Each lifting screw of a robot's deck hangs in a pair of angular-contact bearings, 12 × 32 × 10 mm each, and this part holds the pair in a 10 mm aluminium plate. Taking the plate's top as zero, the plate has a 44 mm bore and four M5 threads on a 54 mm circle, the upper bearing's top lies at +6 mm, and a flat 66 mm ring with the same four holes closes it from above. The 16 mm screw pulls down with up to 1.7 kN and turns at 144 rpm, its nut rises to −20 mm, and 800 housings are needed a year.

The load hangs downward, so I let a flange lie on top of the plate and carry it directly; the screws only clamp. The flange is 66 mm across and 6 mm thick, with four 5.5 mm holes that the closing ring shares.

Below it a 43.96 mm pilot centres the housing in the 44 mm bore. The bearing seat is 32 mm wide and 20 mm deep, exactly the pair's width, which brings their top level with the flange.

Under the bearings a 4 mm lip takes the thrust: 1,700 N over π × 32 × 4 = 402 mm² is about 4 MPa in shear. Its 27 mm bore supports the outer ring and clears the turning screw. The housing ends at −18 mm, 2 mm above the nut's highest point.

All of this is round, so it is turned from 6061-T6 bar. Pilot and shoulder come first, then flange and bore, with the bearing seat bored from the flange side.

The model, in CadQuery:

```python
"""Screw housing. The origin is the face that lies on the plate's top."""

import cadquery as cq

SCREW_BEARING = (12, 32, 10)  # 7201
HOUSING_D, HOUSING_FLANGE, HOUSING_T, HOUSING_PCD = 44, 66, 6, 54
CLEAR = {3: 3.4, 4: 4.5, 5: 5.5, 6: 6.6, 8: 9}

seat, pilot, flange, floor = SCREW_BEARING[1] / 2, HOUSING_D / 2 - 0.02, HOUSING_FLANGE / 2, HOUSING_T - 2 * SCREW_BEARING[2]

part = (
    cq.Workplane("XZ")
    .polyline([
        (13.5, floor - 4),
        (pilot - 1, floor - 4),
        (pilot, floor - 3),
        (pilot, 0),
        (flange, 0),
        (flange, HOUSING_T - 0.5),
        (flange - 0.5, HOUSING_T),
        (seat + 0.5, HOUSING_T),
        (seat, HOUSING_T - 0.5),
        (seat, floor),
        (13.5, floor),
    ])
    .close()
    .revolve(360, (0, 0, 0), (0, 1, 0))
)

holes = (
    cq.Workplane("XY")
    .polarArray(HOUSING_PCD / 2, 45, 360, 4)
    .circle(CLEAR[5] / 2)
    .extrude(HOUSING_T)
)

result = part.cut(holes)
```
